A walk-behind lifting machine has a side member on each side of its nose, beside the front wheels. It joins the bumper to the chassis behind and screens the inside of the wheel arch. Sizes are from the floor under the drive axle.

- Deck edge: 184 mm from the machine's middle, 245 to 250 high, from 225 ahead of the axle to 225 behind.
- Bumper's back face 225 ahead; a cross member's front face 225 behind.
- A second cross plate, up to 325 high, meets it 124 to 130 behind the axle.
- Axle tube: 55 diameter, centre 208 high. It is fitted from below.
- Tyre's inner face: 205 from the middle; the tyre's top is 416 high.
- Ground clearance: at least 160.
- A cover slopes up from 264 high at the front edge to about 385 high at 160 ahead of the axle.
- Load: 4.2 kN upward from the axle on each side.
- 300 a year.

The member has to be deep, yet only 21 mm lies between deck edge and tyre. A flat S355 plate of 6 mm, laser-cut and set on edge against the deck, leaves 15 mm to the tyre.

The axle comes from below, so the plate has an open notch 64 mm wide. It clears the tube by 4.5 mm at the sides and top, and its upper corners have a radius of 20. Above the notch some 180 mm of plate remains. Bending from the axle is least there and grows toward the rear. At the rear the plate is 155 mm deep: 4.2 kN at 225 mm gives 0.95 kN m, or about 39 MPa if the rail carries it alone.

The bottom edge is 175 above the floor. The top is level at 330 at the rear, and at the front it slopes down to the deck to stay under the cover. Between them an arc rises over the tyre, and backs the cross plate over its full height.

A top edge level at 330 throughout would not screen the whole arch: the tyre's top would stand 86 mm above it. So from 205 ahead of the axle to 175 behind, the edge is an arc of radius 213 round the axle's centre. It lies 5 mm outside the tread and is 421 high at its top. At 160 ahead of the axle the arc is 349 high, 36 mm under the cover.

The model, in CadQuery:

```python
"""Nose rail. Carries the bumper and screens the wheel arch to above the tyre's top; notched for the axle tube.
Drawn lying flat: X to the rear from the axle, Y up from the floor, Z through the plate's thickness"""

import math

import cadquery as cq

LIGHT_PLATE = 6
AXLE_Z = 208
AXLE_TUBE = 55
SADDLE_RISE = 37
DECK_Z, DECK_T = AXLE_Z + SADDLE_RISE, 5      # the front is kept light: only weight well behind the drive axle balances the lifted load
FLOOR = DECK_Z + DECK_T
NOSE_Y = -225
WAIST_Y = 225
SCREEN_R = AXLE_Z + 5                         # the top edge's arc, 5 outside the tyre, whose radius is the axle's height

notch = AXLE_TUBE / 2 + 4.5

rail = (
    cq.Workplane("XY")
    .polyline([(NOSE_Y, 175), (-notch, 175), (-notch, AXLE_Z + notch), (notch, AXLE_Z + notch), (notch, 175),
               (WAIST_Y, 175), (WAIST_Y, 330), (-130, 330), (NOSE_Y, FLOOR)])
    .close()
    .extrude(LIGHT_PLATE)
)
for x, y, radius in [(-notch, AXLE_Z + notch, 20), (notch, AXLE_Z + notch, 20), (WAIST_Y, 330, 10), (-130, 330, 40)]:
    rail = rail.edges("|Z").edges(cq.selectors.NearestToPointSelector((x, y, LIGHT_PLATE / 2))).fillet(radius)

# the disc is kept only above the deck, so that the notch stays open
half_chord = math.sqrt(SCREEN_R**2 - (FLOOR - AXLE_Z) ** 2)
screen = (
    cq.Workplane("XY")
    .moveTo(-half_chord, FLOOR)
    .threePointArc((0, AXLE_Z + SCREEN_R), (half_chord, FLOOR))
    .close()
    .extrude(LIGHT_PLATE)
)

result = rail.union(screen)
```
